Nine slippers must be kept on a tilting plate when their pistons are drawn back. This part holds them down, and we build 3,000 pumps a year.

Work from the pivot centre, in the tilted frame. The slippers' soles are 19.5 mm across, with their backs 9.5 mm in front of the centre. Above each sole stands a 12 mm collar, 3.5 mm high. The slippers sit 40° apart. At 17.5° of tilt their path is an ellipse, 30 to 31.5 mm in radius.

A steel ball of 22 mm radius round the centre presses the part forward with 560 N, and the part must swivel on it. Behind, the barrel's front face stands square to the shaft, 8 mm behind the centre and 84 mm across.

Each slipper comes already joined to its 14.47 mm piston, and the pair is fitted from the front, piston first. At 3,000 rpm each pair pulls with 61 N.

It is a flat ring with nine holes, so it is laser-cut from 42CrMo4 plate. The seat is then turned, and the plate nitrided and ground.

The holes are 15.2 mm because the piston has to pass through them. That leaves 1.6 mm round the 12 mm collars, more than the 0.75 mm by which the elliptical path departs from a circle. The hole circle's radius, 30.7 mm, is the middle of that path. The 19.5 mm soles still overlap the plate all round.

The plate is 2.9 mm thick and 83 mm across. At full tilt its rear edge comes to 6.2 mm behind the centre, 1.8 mm short of the barrel. Between holes 5.8 mm of metal remains, with 3.2 mm outside them and about 2 mm towards the seat.

The middle is a spherical seat of 22.02 mm radius, so the plate can tilt on the ball. The ball's 560 N keeps the plate on the soles without end play: 62 N on each, barely more than the 61 N of pull. That is too little at 3,000 rpm: each pair is also thrown against its bore with 190 N, and at a friction coefficient of 0.05 this adds about 10 N to the pull. The plate can stay as drawn, but the spring behind the ball must be stronger. Wound from 4.25 mm wire instead of 4 mm, with the same outside diameter, coils and lengths, it gives about 735 N, or 82 N on each slipper. The 0.02 mm between them in the model stands for the oil film.

The model, in CadQuery:

```python
"""Retainer plate."""

import cadquery as cq

PISTONS = 9
SOLE = 13
SOLE_T = 3.5
FILM = 0.02
RETAINER_D, RETAINER_T, RETAINER_HOLE_D, RETAINER_PITCH_R = 83, 2.9, 15.2, 30.7
DOME_R = 22

RETAINER_Z = SOLE_T - SOLE + FILM

plate = (
    cq.Workplane("XY", origin=(0, 0, RETAINER_Z))
    .circle(RETAINER_D / 2)
    .polarArray(RETAINER_PITCH_R, 90, 360, PISTONS)
    .circle(RETAINER_HOLE_D / 2)
    .extrude(RETAINER_T)
    .cut(cq.Workplane("XY").sphere(DOME_R + FILM))
)

result = plate
```
